A small bend switch rides on the back of a knit glove's middle finger, and tells a training set when the healthy hand closes. Two of your pieces hold it there.

The switch is a box 8 mm wide, 4.5 mm high and 38 mm long, with its edges rounded to 1.2 mm. It lies along the finger, which is 20 mm thick. Datum is the middle of the switch's underside, on the finger's back. The pieces sit 13 mm either side of it, and a thin cable leaves at the end towards the wrist.

The switch weighs 2 g. It has to follow the finger as it bends, without sliding off sideways, and the glove must still stretch when it is pulled on. 60,000 a year.

The finger changes shape under the switch, so a stiff bracket would lift off or pinch. I use a loop of 1 mm elastic tape, die cut to 8 mm wide and 26 mm long, and stretched to about 29 mm as it is sewn on. Cut to the full 29 mm, it would lie slack over the switch.

It runs flat over the switch, turns down at its edges with a 1.5 mm bend, and slopes to the finger's flanks. The ends meet the knit 8.8 mm either side of centre and 4.4 mm below the finger's back. Sewn that far down, and still stretched by about a tenth, the tape pulls the switch onto the finger, and its sloping sides stop it from sliding sideways.

Two narrow loops, 26 mm apart, leave 18 mm of the switch bare between them, so the knit there can still stretch. The outer edges are 17 mm from the middle, 2 mm inside the switch's ends, and the cable stays free.

CAD program (build123d, mm):

```python
"""Sensor keeper, in its sewn shape. The origin is on the finger's back under the loop's middle, 13 mm along the finger from the datum; Z runs along the finger, and -Y points away from it."""

import math
from functools import cache
from build123d import *

KNIT_T = 1
SENSOR = (8, 4.5, 38)
KEEPER_W = 8


def drape(rows):
    """Flats and folds of a cloth. rows: lines (a, b, radius) across its middle surface; it folds about those with a radius, the others only shape its edges."""
    flats, folds, low, high = [], [], [rows[0][0]], [rows[0][1]]
    for before, (a, b, radius), after in zip(rows, rows[1:], rows[2:]):
        if not radius:
            low, high = low + [a], high + [b]
            continue
        line = (b - a).normalized()
        back, on = (((p + q) / 2 - a - line * ((p + q) / 2 - a).dot(line)).normalized() for p, q, _ in (before, after))
        angle = 180 - back.get_angle(on)
        reach, centre = radius * math.tan(math.radians(angle / 2)), a + (back + on).normalized() * (radius / math.cos(math.radians(angle / 2)))
        flats.append(low + [a + back * reach, b + back * reach] + high[::-1])
        folds.append((a + back * reach, b + back * reach, Axis(centre, on.cross(back)), angle, radius))
        low, high = [a + on * reach], [b + on * reach]
    return flats + [low + list(rows[-1][:2]) + high[::-1]], folds


def cloth(rows, t, corners=(0, 0), holes=()):
    """A panel that is cut flat, as it lies when sewn. corners: the radii at its first and last end; holes: (place, d), Z square to the cloth."""
    flats, folds = drape(rows)
    with BuildPart() as panel:
        for outline in flats:
            face = Face(Wire.make_polygon(outline))
            for row, radius in zip((rows[0], rows[-1]), corners):
                if radius and (ends := [v for v in face.vertices() if min((Vector(v) - p).length for p in row[:2]) < 1e-4]):
                    face = face.fillet_2d(radius, ends)
            extrude(face, t / 2, both=True)
        for a, b, axis, angle, radius in folds:
            out = (a - axis.position).normalized() * (t / 2)
            revolve(Face(Wire.make_polygon([a - out, a + out, b + out, b - out])), axis, angle)
        for place, d in holes:
            with Locations(place):
                Cylinder(d / 2, 2 * t, mode=Mode.SUBTRACT)
    return panel.part


def upright(plan, low, high):
    """Rows for a band that stands on its edge; plan: (x, y, radius)."""
    return [(Vector(x, y, low), Vector(x, y, high), r) for x, y, r in plan]


def keeper_rows():
    x, y = SENSOR[0] / 2 + KNIT_T / 2, -SENSOR[1] - KNIT_T / 2
    return upright([(-8.8, 4.4, 0), (-x, y, 1.5 * KNIT_T), (x, y, 1.5 * KNIT_T), (8.8, 4.4, 0)], -KEEPER_W / 2, KEEPER_W / 2)


@cache
def make_sensor_keeper():
    return cloth(keeper_rows(), KNIT_T)


result = make_sensor_keeper()
```
